Eight of these wheels carry a tracked toy-size chassis on its rubber tracks, which makes 400,000 a year. Measured along the axle from the track's middle, outboard positive, the fixed acetal stub has a shoulder at -7.5 mm and ends at 4.2 mm; it tapers from 4.25 to 4.0 mm across. A screw with a 5.5 mm washer head closes its end. The arm behind the wheel reaches to -7.8 mm. The track is 14.6 mm wide and 2.7 mm thick, with guide horns on its middle line, 1.2 mm wide and 1.7 mm high. At its lowest the axle's centre is 5 mm above the belly, which must then stand at least 8 mm off the floor. The wheel turns freely at up to 280 rpm under about 1 N, and takes knocks of 20 N, on dry indoor floors.

For 8 mm under the belly the radius must be at least 8 + 5 - 2.7 = 10.3 mm; I take 11. A groove 2.2 mm wide and 2.2 mm deep gives the horns 0.5 mm below and about 0.3 mm on each side of their tips. At this number the wheel is injection-moulded. ABS is cheap and runs well enough on greased acetal at a newton or so. A solid wheel would sink and cool slowly, so both faces are dished, down to a web 1.4 mm thick between hub and rim. The bore follows the stub's taper with 0.1 mm a side, and has a lead-in at its inner end. The hub stops at 4.1 mm, 0.1 mm short of the stub's end, so the screw's head seats on the stub and leaves the wheel free. The head lies in a recess 5.9 mm across. The rim runs out to 8.8 mm, past the track's edge. Slides form tread and groove.

The model, in FreeCAD:

```python
"""Road wheel."""

import math

import FreeCAD as App
import Part
from FreeCAD import Vector

SEAT_DRAFT = 0.6  # degrees, studs, bores and ribs
SEAT_LEAN = math.tan(math.radians(SEAT_DRAFT))
LEAD_IN, BLEND = 0.3, 0.4  # chamfer at a mouth, radius in an inside corner
PLAY = 0.1  # a side, between mouldings that run on each other
FLANGED_HEAD = 5.5
WHEEL_R = 11
WHEEL_IN = -7.4
WHEEL_OUT = 8.8
GROOVE_W, GROOVE_DEEP = 2.2, 2.2  # for the horns
WHEEL_WEB = (0.9, 2.3)
HUB_FACE = 4.1  # the screw's washer stands just clear of it
STUD_D = 4  # at the tips of the stub axles


def outline(points, blend=0):
    """A polygon on the XZ plane, with its inside corners rounded by blend.

    The points run anticlockwise, with x to the right and z up.
    """
    corners = [Vector(x, 0, z) for x, z in points]
    if not blend:
        return Part.Face(Part.makePolygon(corners + corners[:1]))
    arcs, starts, ends = [], [], []
    for i, p in enumerate(corners):
        u = (p - corners[i - 1]).normalize()
        v = (corners[(i + 1) % len(corners)] - p).normalize()
        if u.cross(v).y > 0:  # an inside corner
            half = u.getAngle(v) / 2
            trim = blend * math.tan(half)
            start, end = p - u * trim, p + v * trim
            middle = p + (v - u).normalize() * (blend / math.cos(half) - blend)
            arcs.append(Part.Arc(start, middle, end).toShape())
        else:
            start = end = p
            arcs.append(None)
        starts.append(start)
        ends.append(end)
    edges = []
    for i, arc in enumerate(arcs):
        edges.append(Part.LineSegment(ends[i - 1], starts[i]).toShape())
        if arc:
            edges.append(arc)
    return Part.Face(Part.Wire(edges))


def turned(points, blend=0):
    """A solid of revolution about z, from (radius, z) points."""
    return outline(points, blend).revolve(Vector(0, 0, 0), Vector(0, 0, 1), 360)


def stud_bore(d, root, tip):
    """The running bore for a stub axle, with a lead-in at its wide end."""
    r = d / 2 + PLAY
    wide = r + (tip - root) * SEAT_LEAN
    return turned([(0, root), (wide + LEAD_IN, root), (wide, root + LEAD_IN), (r, tip), (0, tip)])


groove_r, rim_r, hub_r, cap_r = WHEEL_R - GROOVE_DEEP, WHEEL_R - 1.4, STUD_D / 2 + 1.4, FLANGED_HEAD / 2 + 0.2
rear, front = WHEEL_WEB
tread = [(WHEEL_R - 0.4, WHEEL_IN), (WHEEL_R, WHEEL_IN + 0.4), (WHEEL_R, -GROOVE_W / 2), (groove_r, 0.3 - GROOVE_W / 2), (groove_r, GROOVE_W / 2 - 0.3),
         (WHEEL_R, GROOVE_W / 2), (WHEEL_R, WHEEL_OUT - 1.1), (WHEEL_R - 0.35, WHEEL_OUT - 0.9), (WHEEL_R - 0.45, WHEEL_OUT)]
dish = [(rim_r - 0.2, WHEEL_OUT), (rim_r - 0.35, 3), (rim_r - 1.1, front), (6.4, front), (5.7, 3.5), (cap_r + 1.2, 3.5), (cap_r + 1, 6.5), (cap_r + 0.05, 6.5), (cap_r, HUB_FACE), (0, HUB_FACE)]
back = [(0, WHEEL_IN), (hub_r, WHEEL_IN), (hub_r + 0.15, 2), (4.9, 2), (5.6, rear), (groove_r - 1.4, rear), (groove_r - 1.3, -1.4), (groove_r - 0.6, -2.2), (rim_r, -2.5), (rim_r + 0.1, WHEEL_IN)]
wheel = turned(tread + dish + back, BLEND)
wheel = wheel.cut(stud_bore(STUD_D, WHEEL_IN, HUB_FACE))

result = wheel
Part.show(result)
```
